The round cap on top of our pool robot is the face people see first, and it also carries the two outlet flaps.

It drops into a recess 157 mm across and 3.5 deep. Take the recess floor's centre as origin. Four cups, 7.2 wide, go 7 mm below that floor at (±45, ±48), and 2.9 × 9.5 mm tapping screws come up through their 2.2 mm bottoms.

Each flap hangs on a line across the robot at y ±83.8, z +7. It has two pins, 2.8 mm thick and 3 long, that point toward each other from ears 34.6 apart. Between the ears its plate, 2 thick and curved like the robot's side, begins 4 below the hinge line; 12 from the middle, the shut plate's outer face lies 0.5 inside that line. A flap swings outward from 0 to 70 degrees and must stop there. If someone forces it further, it should come off undamaged and go back on.

While the robot sinks, air rises through two 6 mm holes in the recess floor at x ±66 and has to get out. Sun, chlorine, 50,000 a year.

I mould the cap in ASA for the sun, as a shallow dome 155.8 across with a 2.4 wall. That leaves about 0.6 all round in the recess. Five flutes, up to 3.5 deep, fan out toward the rear and fade at both ends. The 2.4 is measured upright: square to the surface, the flutes' steepest flanks are about 2.0, and the cap's rim is 2.1.

Two pairs of lugs reach out over the rim to the hinge lines. Each lug is 5 wide, and a pair measures 34 outside, so the ears pass with 0.3 a side. The pin seats are 3.0 wide and open downward through a 2.5 mouth. A beak on each lug meets the flap at 70 degrees. Pushed harder, the flap levers its pins out through the mouths, and it snaps back in. The same open mouths let the lugs strip off the mould's core, so no slides are needed.

Four 6.6 mm bosses stand in the cups with cored pilots, so no screw shows from above. But their walls are 2.2 thick where they meet the 2.4 dome, about 90% of it where some 60% is the rule, so under a plain dome they would threaten to leave sink marks on top: the largest ball that fits into such a root is 2.4 + 1.1² / 2.4, or 2.9 across. So a groove runs round each boss in the dome's underside, 1.5 wide and 0.8 deep, and the pilots end level with its bottom. That leaves 1.6 of dome over both, and the ball shrinks to 1.6 + 1.1² / 1.6, or 2.4, no thicker than the dome itself. Four slots, 9 × 3, near the front and rear edges let the air out, all but a bubble under the crown, whose underside is 3.2 higher than the slots. Even without the flutes it would hold only ½ × π × 66² × 3.2 mm³, or 22 ml. That lifts with 0.2 N, against the 5 N or so with which the sunk robot stands on its wheels.

CAD program (build123d, mm):

```python
"""Cap. Heights are above the pool floor, so the recess floor lies at z = 146; the robot's front is toward -y."""

import functools
import math
from build123d import *

DRAFT = 1.0  # degrees, on bosses and walls
RIB_DRAFT = 0.6
SMALL_CATCH = 0.15  # on each side of a small pin that snaps in
TURRET_WALL = 2.6
CEILING_Z = 143.4
CAP_SCREWS = (45, 48)
CAP_BOSS_Z = 139
CAP_R = 77.8
CAP_Z = 150
CAP_CROWN = 4.5
CAP_WALL = 2.4
FLUTES, FLUTE_PITCH, FLUTE_DEPTH = 5, 16.3, 3.5
FLUTE_START, FLUTE_FAN, FLUTE_REACH = -58, 93, 68
CAP_VENTS, CAP_VENT = (24.5, 65.5), (9, 3)
BOSS_GROOVE = (1.5, 0.8)  # width and depth
OUTLET_PIVOT_Y, OUTLET_PIVOT_Z, OUTLET_PIN_D = 83.8, 153, 2.8
OUTLET_LUG_X, OUTLET_LUG_R = (12, 17), 2.9
SMALL_PILOT = 2.3
SMALL_BOSS = 6.6


def slope(degrees):
    return math.tan(math.radians(degrees))


def four(x, y):
    return [(sx * x, sy * y) for sx in (-1, 1) for sy in (-1, 1)]


def post(d, z0, z1, draft=DRAFT):
    """A round boss or hole along z: d across at z0, narrowing by the draft toward z1."""
    height, base = abs(z1 - z0), Plane((0, 0, z0), z_dir=(0, 0, z1 - z0))
    if not draft:
        return Solid.make_cylinder(d / 2, height, base)
    return Solid.make_cone(d / 2, d / 2 - height * slope(draft), height, base)


def pilot(d, z0, z1):
    """Cored hole for a thread-forming screw that enters at z0; d is its mean diameter."""
    return post(d + abs(z1 - z0) * slope(RIB_DRAFT), z0, z1, RIB_DRAFT)


def keyhole(pin_d, length, heading, catch=0.22):
    """Seat that a pin snaps into: 0.2 of play, behind a mouth that is narrower than the pin by the catch on each side."""
    mouth = pin_d / 2 - catch
    with BuildSketch() as seat:
        Circle(pin_d / 2 + 0.1)
        Rectangle(length, 2 * mouth, align=(Align.MIN, Align.CENTER), rotation=heading)
        with Locations(Rot(0, 0, heading)):
            Polygon((pin_d * 0.7, mouth), (pin_d * 0.7, -mouth), (length, -pin_d * 0.8), (length, pin_d * 0.8), align=None)
    return seat.sketch


def cap_height(x, y):
    """A shallow dome with five flutes that fan out to the rear and fade at both ends."""
    ease = lambda t: (lambda s: s * s * (3 - 2 * s))(min(max(t, 0), 1))
    flute = x / FLUTE_PITCH / (1 + (max(y - FLUTE_START, 0) / FLUTE_FAN) ** 3)
    across = abs(math.cos(math.pi * flute)) ** 1.3 if abs(flute) < FLUTES / 2 else 0
    along = ease((y - FLUTE_START) / 18) * ease((FLUTE_REACH - math.hypot(x, max(y + 10, 0))) / 28)
    return CAP_Z + CAP_CROWN * (1 - (x * x + y * y) / CAP_R ** 2) - FLUTE_DEPTH * across * along


@functools.cache
def cap_body(inset):
    """The cap as a solid, inset from the outside: 0 gives the skin down to its rim, CAP_WALL the room in it, which reaches down past the rim."""
    sections = [[(x, y, cap_height(x, y) - inset) for x in range(-80, 81, 2)] for y in range(-80, 81, 4)]
    with BuildPart() as body:
        add(Solid.extrude(Face.make_surface_from_array_of_points(sections, tol=0.1, min_deg=3, max_deg=3), (0, 0, -25)))
        add(post(2 * (CAP_R - inset * 0.8) + 0.2, CEILING_Z + TURRET_WALL - (10 if inset else 0), 160), mode=Mode.INTERSECT)
    return body.part


def outlet_pin_seats():
    """Clips in the front lugs. They open downward, so a flap that is forced past its stop comes out whole"""
    with BuildPart() as seats:
        with BuildSketch(Plane.YZ.offset(OUTLET_LUG_X[0])):
            with Locations((-OUTLET_PIVOT_Y, OUTLET_PIVOT_Z)):
                add(keyhole(OUTLET_PIN_D, 5, -90, SMALL_CATCH))
        extrude(amount=OUTLET_LUG_X[1] - OUTLET_LUG_X[0])
        mirror(about=Plane.YZ)
    return seats.part


def outlet_lugs():
    with BuildPart() as lugs:
        with BuildSketch(Plane.YZ.offset(OUTLET_LUG_X[0])):
            with Locations((-OUTLET_PIVOT_Y, OUTLET_PIVOT_Z)):
                Circle(OUTLET_LUG_R)
            Polygon((-OUTLET_PIVOT_Y, OUTLET_PIVOT_Z - OUTLET_LUG_R), (-CAP_R, CAP_Z - 0.25), (5 - CAP_R, CAP_Z - 0.25), (2.5 - CAP_R, CAP_Z + 1.4),
                    (2 - OUTLET_PIVOT_Y, OUTLET_PIVOT_Z + 2), align=None)
        extrude(amount=OUTLET_LUG_X[1] - OUTLET_LUG_X[0])
        # A beak stops the flap when it stands open
        with BuildSketch(Plane.YZ.offset(OUTLET_LUG_X[0])):
            with Locations((-OUTLET_PIVOT_Y, OUTLET_PIVOT_Z)):
                Polygon((0, 0), (-1.6, 2.3), (-4.4, 0), (-4.4, -2), (-2.2, -1.5), align=None)
        extrude(amount=1.9)
        mirror(about=Plane.YZ)
        add(outlet_pin_seats(), mode=Mode.SUBTRACT)
    return lugs.part


with BuildPart() as cap:
    add(cap_body(0))
    add(cap_body(CAP_WALL), mode=Mode.SUBTRACT)
    lugs = outlet_lugs()
    with PolarLocations(0, 2):
        add(lugs)
    with BuildSketch(Plane.XY.offset(CAP_Z - 3)):
        with Locations(*four(*CAP_VENTS)):
            SlotOverall(*CAP_VENT, rotation=90)
    extrude(amount=8, mode=Mode.SUBTRACT)
    # A groove under the dome round each boss, and pilots as deep, keep sink marks off the top
    with BuildPart(mode=Mode.SUBTRACT):
        with Locations(*four(*CAP_SCREWS)):
            add(post(SMALL_BOSS + 2 * BOSS_GROOVE[0], CAP_Z - 3, CAP_Z + 1))
        add(cap_body(CAP_WALL - BOSS_GROOVE[1]), mode=Mode.INTERSECT)
    with Locations(*four(*CAP_SCREWS)):
        add(post(SMALL_BOSS, CAP_Z + 0.2, CAP_BOSS_Z))
        add(pilot(SMALL_PILOT, CAP_BOSS_Z, CAP_BOSS_Z + 10.7), mode=Mode.SUBTRACT)

result = cap.part
```
